- The column of a walk-behind floor scrubber, from its joint to the handlebar. Two water tanks hang round it.
- Datum: the lower end; heights are measured up the axis.
- Joint socket: 39.5 bore, 74 deep, with M6 cross bolts at 19 and 54.
- Plastic tray and tanks above the socket: ways at least 40.6 wide.
- Handlebar yoke: cheeks 40.1 apart, on two 10 mm cross sleeves at 762 and 784, parallel to the lower bolts. Its plate crosses the axis at 801, tipped 8° down toward the front.
- A 5 mm cable runs inside.
- Worst load: 58 N sideways at 829, along the cross bolts.
- Splash water; 3,000 a year.

A stock 40 × 2 mm tube in 6063-T6 fits the yoke and the tanks as extruded, weighs half a kilogram, and leaves a 36 mm bore for the cable. The alloy stands splash water without a coating.

Only the socket asks for more. An extruded tube isn't round enough for a rattle-free fit, and at 40 mm it wouldn't enter. So I turn the lowest 75 mm to 39.44 mm, 0.06 under the bore, with a 0.8 mm lead-in.

The weakest place is the upper bolt hole, where that turning has thinned the wall: 58 N × 775 mm = 45 N m, over 1,455 mm³, gives 31 MPa. The alloy has ample reserve, even with the hole's stress peak.

The tube is 795 mm long. It stops 3 mm short of the tipped plate at its front edge. The four cross holes, two of 6.2 and two of 10.1 mm, all run the same way, so one drilling jig does them.

CAD program (build123d, mm):

```python
"""Spine. Its lower end, from which the brief measures heights, lies at z = 106."""

import math
from build123d import *

CUP_W = 106
SPINE_D = 40
SPINE_WALL = 2
SPINE_TOP = 901
SPINE_BOLTS = (125, 160)
SPINE_HOLE = 6.2
SOCKET_D = 39.5
FOOT_PLAY = 0.06
FOOT_LEAD = 0.8
YOKE_SLEEVE = (10, 1.8)
TRAY_W = 180
HEAD_W = 795
YOKE_BOLTS = (73, 95)
CUT = Mode.SUBTRACT


def tan(a):
    return math.tan(math.radians(a))


def spot(axis, u, v, h):
    """A point at h along the axis; (u, v) are (y, z), (x, z) or (x, y)."""
    return Vector({"x": (h, u, v), "y": (u, h, v), "z": (u, v, h)}[axis])


def outline(corners, axis="z", h=0, inset=0):
    """A sketch across the axis from corners (u, v) or (u, v, radius), moved inward by inset."""
    pts = [Vector(c[0], c[1]) for c in corners]
    hand = math.copysign(1, sum(a.cross(b).Z for a, b in zip(pts, pts[1:] + pts[:1])))
    turns = []
    for k, c in enumerate(corners):
        a, b = (pts[k] - pts[k - 1]).normalized(), (pts[(k + 1) % len(pts)] - pts[k]).normalized()
        p = pts[k] + Vector(-a.Y - b.Y, a.X + b.X) * (hand * inset / (1 + a.dot(b)))
        bend = math.atan2(a.cross(b).Z * hand, a.dot(b))
        r = max(c[2] - math.copysign(1, bend) * inset, 0.4) if len(c) > 2 and c[2] else 0
        run = r * math.tan(abs(bend) / 2)
        arc = [p - a * run, p + (b - a).normalized() * (r / math.cos(bend / 2) - r), p + b * run] if r else [p]
        turns.append([spot(axis, q.X, q.Y, h) for q in arc])
    edges = []
    for here, there in zip(turns, turns[1:] + turns[:1]):
        if len(here) == 3:
            edges.append(Edge.make_three_point_arc(*here))
        if (there[0] - here[-1]).length > 1e-6:
            edges.append(Edge.make_line(here[-1], there[0]))
    return Face(Wire(edges))


def bosses(points, d, a, b, draft=0, axis="z", mode=Mode.ADD):
    """Round bosses from a to b, d across at a; they narrow toward b by the draft."""
    planes = [Plane(spot(axis, p[0], p[1], a), z_dir=spot(axis, 0, 0, b - a)) for p in points]
    tip = d / 2 - abs(b - a) * tan(draft)
    add([Solid.make_cone(d / 2, tip, abs(b - a), p) if draft else Solid.make_cylinder(d / 2, abs(b - a), p) for p in planes], mode=mode)


def holes(points, d, a, b, draft=0, axis="z"):
    bosses(points, d, a, b, draft, axis, CUT)


def turned(profile, mode=Mode.ADD):
    """Revolves a profile of (radius, z) about z."""
    revolve(outline(profile, "y"), Axis.Z, mode=mode)


CROSS_HOLES = [(w, SPINE_HOLE) for w in SPINE_BOLTS] + [(HEAD_W + s, YOKE_SLEEVE[0] + 0.1) for s in YOKE_BOLTS]
FOOT_R = (SOCKET_D - FOOT_PLAY) / 2
SPINE_FOOT = [(FOOT_R - FOOT_LEAD, CUP_W), (FOOT_R, CUP_W + FOOT_LEAD), (FOOT_R, TRAY_W + 1), (SPINE_D / 2, TRAY_W + 3)]

bore = SPINE_D / 2 - SPINE_WALL
with BuildPart() as spine:
    turned([(bore, CUP_W), *SPINE_FOOT, (SPINE_D / 2, SPINE_TOP), (bore, SPINE_TOP)])
    for w, d in CROSS_HOLES:
        holes([(0, w)], d, -30, 30, axis="x")

result = spine.part
```
